A robot's wrist turns its drives through right angles at several places, and one shaft should serve four of them, so 6,000 a year are needed. Each meets a like gear at 90° and 1 to 1, in a round room of 45 mm, and one of the four goes in through a bore of 44.5 mm. From the common apex, two ball bearings 25 × 47 × 12 lie side by side from 26 to 50 mm. The mesh must be adjustable along the axis by shims. From 63 to 85 mm the shaft carries a spur gear or a reducer's input, with a 14 mm bore and a keyway for a 5 mm key. The spur gears are held by an M4 screw and washer at the end. The hardest place sees 22.5 N m at its peak, the fastest about 3,600 rpm, both ways and in oil.

The 44.5 mm bore sets the gear: 16 teeth of module 2.5, 43.5 mm over the tips. At 22.5 N m the short teeth carry about 1,320 N, and roughly 210 N/mm² at the root. That and the sliding between the flanks call for 16MnCr5, case-hardened. Gear and shaft are one piece, as a separate gear would leave too little metal round a key.

The shaft is turned, the teeth are milled, and the seats are ground. The shoulder behind the gear stands at 25.5 mm, half a millimetre short of the bearings, for a shim. A circlip groove lies half a millimetre beyond them, for a second one. Moving thickness from one shim to the other shifts the gear and keeps the bearings held.

The hard case ends just short of the 14 mm seat, which leaves its key seat and the M4 thread tough. Between seat and bearings the shaft is 20 mm, as a shoulder for the mounted gear.

The model, in CadQuery:

```python
"""Bevel shaft."""

from math import acos, cos, degrees, pi, radians, sin, sqrt, tan
import cadquery as cq

LEAD_IN = 0.5
TIGHT = 0.01
SHIM_T = 0.5  # chosen at assembly to set the mitre gears
BEVEL_M, BEVEL_TEETH, BEVEL_FRONT = 2.5, 16, 13
THINNING = 0.02  # of each tooth, in modules
JOURNAL_Z = 26
GEAR_SEAT_Z = 63
SHAFT_END_Z = 85
BEARING_D, BEARING_W = 25, 12  # 6005
KEY_L = 18
CLIP_GROOVE, CLIP_SLOT = 23.9, 1.3  # DIN 471


def polar(r, angle):
    return r * cos(radians(angle)), r * sin(radians(angle))


def half_tooth(m, teeth, shift, r, thin=THINNING):
    """Half the angle, in degrees, that a 20 degree involute tooth takes at radius r."""
    pressure = radians(20)
    at = acos(min(m * teeth / 2 * cos(pressure) / r, 1))
    return degrees((pi / 2 + 2 * shift * tan(pressure) - thin) / teeth + tan(pressure) - pressure - tan(at) + at)


def back_cone(height):
    """Radius and z of a mitre gear's back cone, at a height above its pitch circle."""
    r = BEVEL_M * BEVEL_TEETH / 2
    return r + height * sqrt(0.5), r - height * sqrt(0.5)


def bevel_gap():
    """The gap on +x between two straight mitre teeth with the apex at the origin."""
    cone, flank = BEVEL_M * BEVEL_TEETH * sqrt(0.5), []
    for height in (-1.25, -0.55, 0, 0.55, 1.15):
        r = cone + height * BEVEL_M
        gap = 180 / BEVEL_TEETH - half_tooth(BEVEL_M, BEVEL_TEETH * sqrt(2), -0.03, r) * sqrt(2)
        radius, z = back_cone(height * BEVEL_M)
        flank.append(polar(radius / z, gap))
    corners = flank + [(u, -v) for u, v in flank[::-1]]
    z0, z1 = BEVEL_FRONT - 1, JOURNAL_Z - 2
    return (
        cq.Workplane("XY", origin=(0, 0, z0))
        .polyline([(u * z0, v * z0) for u, v in corners]).close()
        .workplane(offset=z1 - z0)
        .polyline([(u * z1, v * z1) for u, v in corners]).close()
        .loft(ruled=True)
    )


# Turned body
tip, root = back_cone(BEVEL_M), back_cone(-1.25 * BEVEL_M - 1)
hub_r, journal_r, spacer_r, seat_r = 30 / 2, (BEARING_D + TIGHT) / 2, 20 / 2, 13.98 / 2
hub_z = JOURNAL_Z - SHIM_T
clip_z = JOURNAL_Z + 2 * BEARING_W  # where the two bearings end
journal_end_z = clip_z + 4.5
end_z = SHAFT_END_Z - 0.5

shaft = (
    cq.Workplane("XZ")
    .polyline([
        (0, BEVEL_FRONT),
        (tip[0] * BEVEL_FRONT / tip[1], BEVEL_FRONT),
        tip,
        root,
        (hub_r, root[1]),
        (hub_r, hub_z - LEAD_IN),
        (hub_r - LEAD_IN, hub_z),
        (journal_r, hub_z),
        (journal_r, journal_end_z - LEAD_IN),
        (journal_r - LEAD_IN, journal_end_z),
        (spacer_r, journal_end_z),
        (spacer_r, GEAR_SEAT_Z - LEAD_IN),
        (spacer_r - LEAD_IN, GEAR_SEAT_Z),
        (seat_r, GEAR_SEAT_Z),
        (seat_r, end_z - LEAD_IN),
        (seat_r - LEAD_IN, end_z),
        (0, end_z),
    ])
    .close()
    .revolve(360, (0, 0), (0, 1))
)

# Circlip groove
shaft = shaft.cut(
    cq.Workplane("XY", origin=(0, 0, clip_z + SHIM_T))
    .circle((BEARING_D + 1) / 2)
    .circle(CLIP_GROOVE / 2)
    .extrude(CLIP_SLOT)
)

# Key seat, DIN 6885, on the +x side
key_width, key_depth = 5, 3
shaft = shaft.cut(
    cq.Workplane("YZ", origin=(14 / 2 - key_depth, 0, 0))
    .center(0, GEAR_SEAT_Z + 1.5 + KEY_L / 2)
    .slot2D(KEY_L, key_width, 90)
    .extrude(key_depth + 0.5)
)

# End screw, M4
m, pitch, pilot, depth = 4, 0.7, 3.3, 10
drill_to = depth + 3 * pitch
drill_point = pilot / 2 * tan(radians(20))
shaft = shaft.cut(
    cq.Workplane("XZ", origin=(0, 0, end_z))
    .polyline([
        (0, -drill_to - drill_point),
        (pilot / 2, -drill_to),
        (pilot / 2, -depth),
        (m / 2, -depth),
        (m / 2, 0),
        (0, 0),
    ])
    .close()
    .revolve(360, (0, 0), (0, 1))
)

# Bevel teeth, with a tooth on +x
gap = bevel_gap()
for k in range(BEVEL_TEETH):
    shaft = shaft.cut(gap.rotate((0, 0, 0), (0, 0, 1), (k + 0.5) * 360 / BEVEL_TEETH))

result = shaft
```
